Eighty small wheels a year are needed to carry a snow vehicle on the inside of its tracks and keep the tracks from slipping sideways. Each turns on a fixed 4 mm pin that stands out of an arm: from the arm's face, two 4 x 9 x 4 mm sealed bearings begin at 1.2 mm, with a 1.2 mm spacer between their inner rings, and the pin's 5.6 mm head closes the stack at 10.4 mm. The track's middle is 11.5 mm from the arm and its inner face 13.25 mm below the pin; it has ridge-shaped lugs 5 mm wide at the foot and 2.3 mm high. The wheel runs at about 300 rpm in melt water and takes a 50 N landing.

Track and pin fix the diameter at 26.5 mm. The tread is 14 mm wide, with a V groove 7 mm wide and 3 mm deep that guides the 5 mm lug without touching its crest.

The bearings lie inboard of the track's middle, so the outer one works hard: 50 x 8.3 / 5.2 = 80 N in a landing. Their seats are therefore milled to 9.05 mm after printing, and the bearings are bonded in. Each seat is 4.1 mm deep, which leaves a 1 mm shoulder between them. The 1.2 mm spacer then clamps the inner rings only, and the wheel stays free.

It is printed in PETG with its axis upright, in 0.15 mm layers for a round tread. A dish in the outer face gives access to the pin's head and saves material, yet leaves 3.5 mm under the groove.

CAD program (CadQuery, mm):

```python
"""Road wheel. The pin is the Z axis, which points away from the arm; z = 0 is the hub's inner end, 1.2 mm from the arm's face.
A size that ends in _Y is a distance from the vehicle's centre plane."""

import cadquery as cq

PLAY = 0.2
GLUE = 0.1
BOND = 0.05
BEARING = (4, 9, 4)
RACE_D = 5.6
TRACK_Y = 83.5
WHEEL_D, WHEEL_W, WHEEL_GROOVE, DISH_D, WHEEL_BORE, WHEEL_HUB_D = 26.5, 14, 7, 18.8, 13.4, 13
GROOVE_ROOT, RIM_CHAMFER = 1.4, 1
WHEEL_SPACER = (RACE_D, 4.1, 1.2)
WHEEL_STACK = 2 * BEARING[2] + WHEEL_SPACER[2]
SHOULDER = 0.6  # of a seat, on the outer ring only
ARM_Y = 72
WHEEL_Y = ARM_Y + WHEEL_SPACER[2]

d = WHEEL_D
width = WHEEL_W
groove = WHEEL_GROOVE
hub = WHEEL_HUB_D
hub_y = WHEEL_Y
bearing = BEARING
stack = WHEEL_STACK
hollow = [(DISH_D / 2, 0), (WHEEL_BORE / 2, (DISH_D - WHEEL_BORE) / 2)]

r, middle, c, shoulder = d / 2, TRACK_Y - hub_y, RIM_CHAMFER, bearing[1] / 2 - SHOULDER
back, face, depth = middle - width / 2, middle + width / 2, (groove - GROOVE_ROOT) / 2 + PLAY
rim = [(r - c, back), (r, back + c), (r, middle - groove / 2), (r - depth, middle - GROOVE_ROOT / 2),
       (r - depth, middle + GROOVE_ROOT / 2), (r, middle + groove / 2), (r, face - c), (r - c, face)]
dish = [(x, face - z) for x, z in hollow] + [(hollow[-1][0], stack)]

# bearing seats, each a flat-bottomed bore with a lead-in
seat_r, seat_depth, mouth = (bearing[1] + BOND) / 2, bearing[2] + GLUE, 0.3
seat = [(shoulder, seat_depth), (seat_r, seat_depth), (seat_r, mouth), (seat_r + mouth, 0)]
outer_seat = [(x, stack - z) for x, z in reversed(seat)]

result = (
    cq.Workplane("XZ")
    .polyline([*seat, (hub / 2, 0), (hub / 2, back), *rim, *dish, *outer_seat])
    .close()
    .revolve(360, (0, 0, 0), (0, 1, 0))
)
```
